This gear takes the traction motor's torque to the bevel shaft in an AGV's drive unit. It turns at 460 rpm, in both directions, in an oil bath.

Heights are above the bearing's inner ring, on the upright bevel shaft. The shaft is 20 mm and ends at 34.5. It has two opposite keys, 6 wide and 32 long, and an M6 end screw with a 28 mm washer. The motor's pinion has 17 teeth of module 1.5, lies 76.5 away and spans 18 to 36. We need 5 to 1.

The end screw must also clamp the inner ring, which is about 34 across; nothing else in the bearing may be touched. A fixed ring with a 42 bore surrounds the shaft up to 13. Bolt heads reach 18, at a radius of 55. The chamber is 136 across with its roof at 37. Within 18 of the shaft's axis the roof is at 44, which leaves room for the end screw's washer and head, together 6.3 high.

Torque is 31 Nm, with peaks of 67. Make 40 a year.

Five times 17 gives 85 teeth. At module 1.5 the pitch diameter is 127.5, which meets the centre distance, and the 130.5 outside diameter leaves 2.75 in the chamber.

The teeth must run above the bolt heads, yet the clamping force is needed far below them. I therefore make gear and hub in one piece. The toothed rim is 16 wide and spans 19 to 35, with 1 over the heads and 2 under the roof. The 38 mm hub reaches down 19 and passes the fixed ring with 2 all round. A 2.5 chamfer narrows its end to 33, so it presses on the inner ring only.

The long bore also uses the keys' full length. At the peak each key sees 3.35 kN on about 65 mm², or 52 MPa.

The blank is turned from 16MnCr5, broached and hobbed. It is then case-hardened for wear and ground in the bore.

The part in build123d (millimetres):

```python
"""Drive gear. Its hub reaches down to the bevel shaft's bearing, and clamps the inner rings.

z runs up from the underside of the toothed rim, which lies 19 above the bearing's inner ring.
"""

import math
from build123d import *

CUT = Mode.SUBTRACT
LEAD_IN = 0.5
DRIVE_M = 1.5
DRIVE_TEETH = 85
CASE_TOP = 256
BEVEL_SEAT_Z = 214
BEVEL_END_D = 20
GEAR_HUB_D = 38
SPACER_H = 14
DRIVE_GEAR_Z, DRIVE_GEAR_W = CASE_TOP + SPACER_H, 16
BEARINGS = {"6204": (20, 47, 14), "6205": (25, 52, 15), "7206": (30, 62, 16), "30206": (30, 62, 17.25), "30208": (40, 80, 19.75), "double row": (25, 52, 37)}
KEYS = {12: (4, 2.5, 1.8), 20: (6, 3.5, 2.8), 25: (8, 4, 3.3), 30: (8, 4, 3.3), 35: (10, 5, 3.3), 38: (10, 5, 3.3)}  # DIN 6885: width, depth in the shaft, in the hub


def outline(*points):
    """A sketch through (u, v) or (u, v, corner radius)."""
    with BuildSketch() as sketch:
        Polygon(*[p[:2] for p in points], align=None)
        for u, v, radius in (p for p in points if len(p) == 3):
            fillet(sketch.vertices().sort_by_distance((u, v, 0))[0], radius)
    return sketch.sketch


def pad(sketch, amount, on=Plane.XY, mode=Mode.ADD):
    plane = on if isinstance(on, Plane) else Plane(on)
    extrude(plane * sketch, amount, dir=plane.z_dir, mode=mode)


def block(xs, ys, zs, mode=Mode.ADD):
    with Locations((sum(xs) / 2, sum(ys) / 2, sum(zs) / 2)):
        Box(*(abs(b - a) for a, b in (xs, ys, zs)), mode=mode)


def span(middle, size):
    return middle - size / 2, middle + size / 2


def turned(*profile, on=Pos(), mode=Mode.ADD):
    """Revolves a closed profile of (diameter, z) or (diameter, z, chamfer) about z."""
    points, flat = [], [Vector(p[0] / 2, p[1]) for p in profile]
    for k, p in enumerate(profile):
        neighbours = flat[k - 1], flat[(k + 1) % len(flat)]
        points += [flat[k] + (n - flat[k]).normalized() * p[2] for n in neighbours] if len(p) == 3 else [flat[k]]
    axis = Plane(on)
    revolve(on * Plane.XZ.location * outline(*[(p.X, p.Y) for p in points]), Axis(axis.origin, axis.z_dir), mode=mode)


def keyed_bore(d, z0, z1, twin=False):
    """A bore with its keyway toward +x, and with twin a second one opposite."""
    turned((0, z0), (d + 2 * LEAD_IN, z0), (d, z0 + LEAD_IN), (d, z1 - LEAD_IN), (d + 2 * LEAD_IN, z1), (0, z1), mode=CUT)
    reach = d / 2 + KEYS[d][2]
    block((-reach if twin else 0, reach), span(0, KEYS[d][0]), (z0, z1), CUT)


def backlash(module):
    return 0.06 * module


def teeth(module, count):
    """A spur gear's outline, 20 degree involute, with a tooth on +x."""
    pitch = module * count / 2
    base, tip, root = pitch * math.cos(math.radians(20)), pitch + module, pitch - 1.25 * module
    involute = lambda r: math.tan(a := math.acos(min(base / r, 1))) - a
    half = lambda r: (math.pi * module - 2 * backlash(module)) / (4 * pitch) + involute(pitch) - involute(r)
    foot = max(base, root + 0.4 * module)
    flank = [(r, half(r)) for r in (foot, (foot + tip) / 2, tip)]
    toe = (root, min(half(foot) + 0.2 * module / root, 0.95 * math.pi / count))
    edges = []
    for k in range(count):
        point = lambda p, side, k=k: (p[0] * math.cos(a := 2 * math.pi * k / count + side * p[1]), p[0] * math.sin(a))
        edges += [
            Edge.make_line(point(toe, -1), point(flank[0], -1)),
            Edge.make_three_point_arc(*[point(p, -1) for p in flank]),
            Edge.make_three_point_arc(*[point(flank[2], side) for side in (-1, 0, 1)]),
            Edge.make_three_point_arc(*[point(p, 1) for p in flank[::-1]]),
            Edge.make_line(point(flank[0], 1), point(toe, 1)),
            Edge.make_line(point(toe, 1), point(toe, -1, k + 1)),
        ]
    return Face(Wire(edges))


BEVEL_TOP = BEVEL_SEAT_Z + BEARINGS["double row"][2]

foot = BEVEL_TOP - DRIVE_GEAR_Z
with BuildPart() as gear:
    pad(teeth(DRIVE_M, DRIVE_TEETH), DRIVE_GEAR_W)
    turned((0, foot), (GEAR_HUB_D, foot, 2.5), (GEAR_HUB_D, 0), (0, 0))
    keyed_bore(BEVEL_END_D, foot, DRIVE_GEAR_W, twin=True)

result = gear.part
```
